Each end of each of a motor's twelve stator teeth needs a cap that keeps the mains-fed winding off the iron and holds the end turns in place, 1.44 million caps a year. The tooth is 4.4 mm wide and runs from 15.5 to 23.8 mm radius, with neighbours every 30 degrees, a 1.5 mm hole at 25.3 mm radius, and film on its flanks that stands 1.8 mm above the stack. Wire of 0.55 mm is wound on under tension, the winding reaches about 115 C, the stator bore is 29.2 mm, and a circuit board lies 6 mm above the stack at one end.

Wire tension pushes the end turns off the tooth both inward and outward, so the cap is a bridge between two cheeks. PBT-GF30 V0 stands the 115 C and fills 0.9 mm walls, and a simple two-part mould makes it, parted on the face that lies on the stack.

The bridge is as wide as the tooth, 4.4 mm, and fits between the films. It is 2.2 mm high, so the wire turns 0.4 mm above the film's edge and doesn't crush it. Its upper edges are rounded to 0.5 mm for the enamel.

The cheeks are 6 mm high. That contains the end turns and lets the board rest on them. They stop 0.3 mm short of the middle of the slot, so neighbouring caps don't touch when the stator is complete. A 1.4 mm peg, 2 mm long with a chamfered tip, locates the cap in its hole until the wire holds it.

The part in FreeCAD (millimetres):

```python
"""Tooth insulator. The end cap of a tooth: a bridge for the wire between two cheeks. Its peg stands in the stack, its bridge between two liners."""

from math import cos, pi, radians, tan

import FreeCAD as App
import Part
from FreeCAD import Vector

EDGE_BREAK = 0.3
TEETH = 12
TOOTH_W = 4.4
SHOE_AT = 15.5
YOKE_AT = 23.8
PEG_AT = 25.3
PEG_D = 1.4
PEG_L = 2
PEG_PAD = 1.8
HALF_SLOT = tan(pi / TEETH)
END_CAP_T, CHEEK_H, CHEEK_T, CHEEK_GAP = 2.2, 6, 0.9, 0.3
COIL_R = 0.5
MOULD_DRAFT = 0.5


def outline(near, inset, z):
    """The corners of a cheek at height z, with its walls moved in by inset."""
    low, high = near + inset, near + CHEEK_T - inset
    gap = CHEEK_GAP + inset / cos(pi / TEETH)
    return [Vector(u, side * (u * HALF_SLOT - gap), z) for u, side in ((low, -1), (high, -1), (high, 1), (low, 1))]


def drafted(bottom, top):
    """A solid with flat walls between two outlines."""
    loops = [bottom[::-1], top]
    for i in range(len(bottom)):
        j = (i + 1) % len(bottom)
        loops.append([bottom[i], bottom[j], top[j], top[i]])
    faces = [Part.Face(Part.makePolygon(loop + loop[:1])) for loop in loops]
    return Part.makeSolid(Part.makeShell(faces))


inset = CHEEK_H * tan(radians(MOULD_DRAFT))
cheeks = [drafted(outline(near, 0, 0), outline(near, inset, CHEEK_H)) for near in (SHOE_AT - CHEEK_T, YOKE_AT)]

# The seam of the pad lies inside the cheek
pad = Part.makeCone(PEG_PAD / 2, PEG_PAD / 2 - inset, CHEEK_H, Vector(PEG_AT, 0, 0))
pad.rotate(Vector(PEG_AT, 0, 0), Vector(0, 0, 1), 180)

flank = TOOTH_W / 2
bridge = Part.makeBox(YOKE_AT - SHOE_AT + CHEEK_T, TOOTH_W, END_CAP_T, Vector(SHOE_AT - CHEEK_T / 2, -flank, 0))
bridge = bridge.makeFillet(COIL_R, [e for e in bridge.Edges if e.BoundBox.XLength > 1 and e.CenterOfMass.z > END_CAP_T / 2])

peg = Part.makeCylinder(PEG_D / 2, PEG_L, Vector(PEG_AT, 0, -PEG_L))
peg = peg.makeChamfer(EDGE_BREAK, [e for e in peg.Edges if e.CenterOfMass.z < -PEG_L + 0.01])

insulator = cheeks[0].multiFuse([cheeks[1], pad, bridge, peg]).removeSplitter()

result = insulator
Part.show(result)
```
